Crawler belt for a toy excavator that is pushed across a table; 100,000 a year.

It runs round two plastic wheels, each 27.0 mm in diameter and 13.4 mm wide, with axles 101.6 mm apart. The datum is the wheels' middle plane. Each wheel has a central groove there, 5.0 mm wide at the mouth, 3.0 mm at the root and 1.4 mm deep. Bolt heads beside the wheels stand out to 10.85 mm from the datum, and the belt should reach past them so that they don't scrape furniture.

There is no tensioner. The belt has to stay on when the model is pushed sideways, and a child must be able to fit it without tools. It carries up to 52 N against the table and should not slide on a smooth top.

Without a tensioner the belt must hold itself on, so it is an endless loop moulded in natural rubber. Its straight runs are 100.0 mm against the 101.6 mm between axles. That stretches it by about 1%, little enough to fit by hand.

A rib inside keeps it on the wheels. It is 4.4 mm wide at its base and 1.2 mm high, which leaves 0.3 mm a side at the groove's mouth and 0.2 mm at its root.

The belt is 24 mm wide, so it reaches 12 mm from the middle plane, 1.15 mm past the bolt heads. It is 2.8 mm thick at the edges and dips 1.1 mm along the middle outside. Thirty-one wavy grooves, 0.7 mm deep, form the tread.

It is cured as an oval. The belt therefore prefers two positions and springs back a little when pushed.

CAD program (CadQuery, mm):

```python
"""Track."""

import math

import cadquery as cq

P = 12.7  # the model's hole pitch; the axles are eight pitches apart
WHEELBASE = 8 * P
WHEEL_D = 27.0
GROOVE_W, GROOVE_ROOT_W, GROOVE_DEPTH = 5.0, 3.0, 1.4  # takes the track's rib
TRACK_W, TRACK_T, TRACK_DIP, TRACK_DIP_W = 24.0, 2.8, 1.1, 13.0
TRACK_CENTRES = WHEELBASE - 1.6  # moulded short, so that it grips its wheels
TREAD_COUNT, TREAD_W, TREAD_DEPTH = 31, 0.9, 0.7
TREAD_WAVE = ((0.2, TRACK_W / 2 + 1), (-0.8, 8.0), (-1.0, 3.4), (1.0, 1.7))  # (forward, across) on one half
AXLE_Z = WHEEL_D / 2 + TRACK_T


def track_loop(depth=0.0):
    """The belt as moulded, not yet stretched over its wheels, their axes along z; depth lowers its outer face."""
    inner, outer, rib = WHEEL_D / 2, WHEEL_D / 2 + TRACK_T - depth, GROOVE_DEPTH - 0.2
    half_section = [(outer - TRACK_DIP, TRACK_DIP_W / 8), (outer, TRACK_DIP_W / 2), (outer, TRACK_W / 2), (inner, TRACK_W / 2),
                    (inner, GROOVE_W / 2 - 0.3), (inner - rib, GROOVE_ROOT_W / 2 - 0.2)]
    corners = [(-r, z) for r, z in half_section] + [(-r, -z) for r, z in half_section[::-1]]
    section = cq.Workplane("YZ", origin=(TRACK_CENTRES / 2, 0, 0)).polyline(corners).close()
    bend = section.revolve(180, (0, 0, 0), (0, 1, 0))
    run = (
        cq.Workplane("YZ", origin=(-TRACK_CENTRES / 2, 0, 0))
        .polyline(corners)
        .close()
        .extrude(TRACK_CENTRES)
    )
    half = bend.union(run)
    return half.union(half.rotate((0, 0, 0), (0, 0, 1), 180))


def station(distance):
    """The place at a distance along the belt's outer face, clockwise from the end of its lower run; y points inward."""
    half_turns, along = divmod(distance, TRACK_CENTRES + math.pi * AXLE_Z)
    if along < TRACK_CENTRES:
        place = cq.Location((TRACK_CENTRES / 2 - along, -AXLE_Z, 0))
    else:
        angle = math.degrees((along - TRACK_CENTRES) / AXLE_Z)
        place = cq.Location((-TRACK_CENTRES / 2, 0, 0), (0, 0, 1), -angle) * cq.Location((0, -AXLE_Z, 0))
    return cq.Location((0, 0, 0), (0, 0, 1), 180 * half_turns) * place


line = [*TREAD_WAVE, *((x, -y) for x, y in TREAD_WAVE[::-1])]
wave = (
    cq.Workplane("XZ", origin=(0, TRACK_DIP + TREAD_DEPTH + 0.3, 0))
    .polyline([(x - TREAD_W / 2, y) for x, y in line] + [(x + TREAD_W / 2, y) for x, y in line[::-1]])
    .close()
    .extrude(TRACK_T + TRACK_DIP + TREAD_DEPTH + 0.3)
)
path_length = 2 * (TRACK_CENTRES + math.pi * AXLE_Z)
stations = [station(path_length * k / TREAD_COUNT) for k in range(TREAD_COUNT)]
grooves = cq.Workplane(
    obj=cq.Compound.makeCompound([wave.val().moved(place) for place in stations])
).cut(track_loop(TREAD_DEPTH))

result = track_loop().cut(grooves)
```
